Background: a solar toy car drives both rear wheels through one axle. Positions run along it from the car's middle, port positive, in mm.

- Bearing seats: 2.65 bore, 1 wide, at -11 and +10. The starboard seat's inner face is at -10.5.
- Gear: 2.67 bore, pushed on from port. Its starboard face must stop at -9.4.
- Wheels: middles at ±27. Each bore is 2.6 up to 25 from the car's middle, then 1.97 for 1.5, then 2.1. They must stop at 25.
- Saddles of 2.5 bore at ±31.5 catch the ends under overload.
- Free length: 39 each way.
- Torque: 2.4 mN m running, 3.6 at stall.
- Worst load: 15 N at one wheel.
- A child pushes the wheels on; the maker fits the gear. Nothing may slip or need glue.
- Dry use with some damp. Low cost. 100,000 a year.

The overhang from seat to wheel decides the body. At 15 N it is 15 x 17 = 255 N mm. On 2.5 mm steel, with a section modulus of 1.53 mm³, that makes 166 MPa. Plain low-carbon steel bears it.

At this volume I cold-head C10C wire instead of turning it. The first blow reduces both ends to 2 mm, which leaves shoulders at ±25 for the wheels. The second upsets a 3.8 mm collar and, beside it, a 2.7 mm seat for the gear. The gear slides freely over the body from port, grips only on this seat and stops on the collar.

Short knurls beside the shoulders and on the gear seat carry the torque. Because the gripping lengths are short, the wheels should go on by hand. Nickel plating keeps rust off. At 68 mm overall the ends pass through both saddles, and their chamfers lead the wheels on.

The model, in CadQuery:

```python
"""Rear axle. Knurled beside its shoulders and its collar, where the wheels and the gear sit."""

import cadquery as cq

lead_in = 0.3
shaft_d, axle_length = 2, 68
axle_d, axle_shoulder = 2.5, 25  # the wheels stop on the shoulders of its body
gear_seat_d, axle_collar_d = 2.7, 3.8  # the gear passes freely over the rest and stops on the collar
gear_land = 2.5
axle_gear_face = 3
bearing_wall = 1
bearing_xs = (-1.6, -11)
gear_x = bearing_xs[0] - bearing_wall / 2
gear_room = bearing_xs[0] - bearing_xs[1] - bearing_wall
hub_bottom = 0.2 - gear_room
second_mesh_z = -5.8
axle_gear_z = second_mesh_z - axle_gear_face / 2


def turned(profile):
    """A round feature about a vertical axis, from (diameter, z) pairs."""
    points = [(0, profile[0][1]), *[(d / 2, z) for d, z in profile], (0, profile[-1][1])]
    return cq.Workplane("XZ").polyline(points).close().revolve(360, (0, 0), (0, 1))


def axle_profile():
    """Diameters along the rear axle: a body between two thinner ends, and on it the gear's collar and seat."""
    end, seat = axle_length / 2, gear_x + axle_gear_z
    tip = [(axle_d, axle_shoulder), (shaft_d, axle_shoulder), (shaft_d, end - lead_in), (shaft_d - 2 * lead_in, end)]
    collar = [(axle_d, gear_x + hub_bottom), (axle_collar_d, gear_x + hub_bottom), (axle_collar_d, seat)]
    gear_seat = [(gear_seat_d, seat), (gear_seat_d, seat + gear_land), (axle_d, seat + gear_land + lead_in)]
    return [(d, -z) for d, z in tip[::-1]] + collar + gear_seat + tip


result = turned(axle_profile())
```
